This link carries the pen of a children's drawing robot. Its two vertical axes are 102 mm apart.

At the elbow it lies on top of the upper arm and turns on a greased post that comes from below, 7 mm across at its foot and 6.92 mm at its tip, and ends 3.6 mm above the link's underside. A cap 10 mm across and 1.4 mm thick closes the post. It should end flush with the link's top, 5 mm above the underside, and a wave washer under it needs 0.5 mm.

At the other end an ABS pen sleeve comes up from below and must never turn or come out. It is 14.7 mm across for the first 2 mm and 14 mm for the next 1.5. Above that it is 13.4 mm and runs on through the link's top. A second forearm turns on the sleeve 0.1 mm beneath, and a pen cap 17 mm wide sits on top. The load is the pen's few grams, and a few newtons from a child's pull. Quantity: 100,000 a year.

The link has one free joint and one permanent one, under very little load. ABS suits both: it runs well enough on a greased post and can be welded to the sleeve.

The bar is 9.8 x 5 mm with rounded sides. Two grooves from below, 1.8 mm deep, thin it while keeping it stiff in twist, which would tilt the pen.

The elbow eye is 7.12 mm, so the post has 0.12 mm of play at its foot and, as it tapers, 0.19 mm at the top of the bearing. A counterbore from the top, 10.4 mm wide and 1.9 mm deep, takes the washer's 0.5 mm and the 1.4 mm cap, which ends flush. That leaves 3.1 mm of bearing.

The pen end is a 19 mm hub, wider than the cap that sits on it. Its bore is 14.7 mm for the first 2 mm, to centre the sleeve, then 13.7 mm. The 0.3 mm of overlap melts in the ultrasonic weld, and the step keeps the melt from the other forearm.

The part in build123d (millimetres):

```python
"""Right forearm. z = 0 is its middle plane, 2.5 mm above its underside."""

import math
from functools import cache
from build123d import *

DRAFT, LONG_DRAFT = 1, 0.6
PLAY = 0.2  # clearance of moulded fits, on diameter
LINK_PLAY = 0.12  # of the greased shoulders and elbows, whose core pins are lapped to size at the mould trial
WELD = 0.3  # melt stock of the ultrasonic shear joints, on diameter
ARM_Z = 50.3
FOREARM = 102
FOREARM_W = 9.8
ARM_T = 5
ARM_GAP = 0.1
GROOVE_W, GROOVE_DEPTH, ARM_RIB = 1.2, 1.8, 1.6  # shallow, so that the arms are stiff in twist
ELBOW_D, ELBOW_CAP_D, ELBOW_CAP_T = 14.4, 10, 1.4
ELBOW_POST_D = 7
WASHER_GAP = 0.5
HUB_D = 19
SLEEVE_JOURNAL_D = 14.7
SLEEVE_SEAT_D = 14
SLEEVE_STEP = 2  # the journal runs on into the right forearm, and keeps the weld's flash from the left one
LEFT_FOREARM_Z, RIGHT_FOREARM_Z = ARM_Z - ARM_T - ARM_GAP, ARM_Z + ARM_T + ARM_GAP
HUB_SPLIT = RIGHT_FOREARM_Z - ARM_T / 2


def slope(angle):
    return math.tan(math.radians(angle))


def post(d, root, tip, draft=LONG_DRAFT):
    """A round boss or core pin on the z axis, d across at its tip and wider at its root."""
    plane = Plane((0, 0, root), z_dir=(0, 0, tip - root))
    return Solid.make_cone(d / 2 + abs(tip - root) * slope(draft), d / 2, abs(tip - root), plane)


def arm_section(width):
    with BuildSketch() as section:
        SlotOverall(width, ARM_T)
    return section.sketch


def groove_section():
    """The two grooves that core an arm from below and leave a rib between them."""
    with BuildSketch() as section:
        with Locations(*[(s * (ARM_RIB + GROOVE_W) / 2, GROOVE_DEPTH - ARM_T / 2) for s in (1, -1)]):
            Trapezoid(GROOVE_W + 0.1, GROOVE_DEPTH + 0.5, 90 - 1.5, align=(Align.CENTER, Align.MAX))
    return section.sketch


def straight_grooves(start, end):
    with BuildPart() as part:
        extrude(Plane.YZ.offset(start) * groove_section(), amount=end - start, dir=(1, 0, 0))
        for x, s in ((start, 1), (end, -1)):
            split(bisect_by=Plane((x, 0, -ARM_T), z_dir=(s, 0, -slope(DRAFT))), keep=Keep.TOP)
    return part.part


def forearm(side):
    """From the elbow along x to the pen. The left one (1) turns on the sleeve; the right one (-1) holds it."""
    half, lean = ARM_T / 2, slope(LONG_DRAFT)
    top = HUB_SPLIT - ARM_GAP - LEFT_FOREARM_Z if side > 0 else half
    bore, reach = (SLEEVE_JOURNAL_D + PLAY, top) if side > 0 else (SLEEVE_JOURNAL_D, SLEEVE_STEP - half)
    with BuildPart() as part:
        extrude(Plane.YZ * arm_section(FOREARM_W), amount=FOREARM)
        add(straight_grooves(ELBOW_D / 2, FOREARM - HUB_D / 2), mode=Mode.SUBTRACT)
        Cylinder(ELBOW_D / 2, ARM_T)
        with Locations((FOREARM, 0)):
            add([post(HUB_D - 2 * z * lean * s, 0, z) for z, s in ((top, 1), (-half, -1))])
            add([post(SLEEVE_SEAT_D - WELD, -half, top), post(bore, -half, reach), post(bore, -half, 0.4 - half, 45)], mode=Mode.SUBTRACT)
        with Locations(Rot(90 + 90 * side, 0, 0) * Pos(0, 0, half)):
            CounterBoreHole((ELBOW_POST_D + LINK_PLAY) / 2, (ELBOW_CAP_D + 0.4) / 2, ELBOW_CAP_T + WASHER_GAP, ARM_T)
    return part.part


@cache
def make_right_forearm():
    return forearm(-1)


result = make_right_forearm()
```
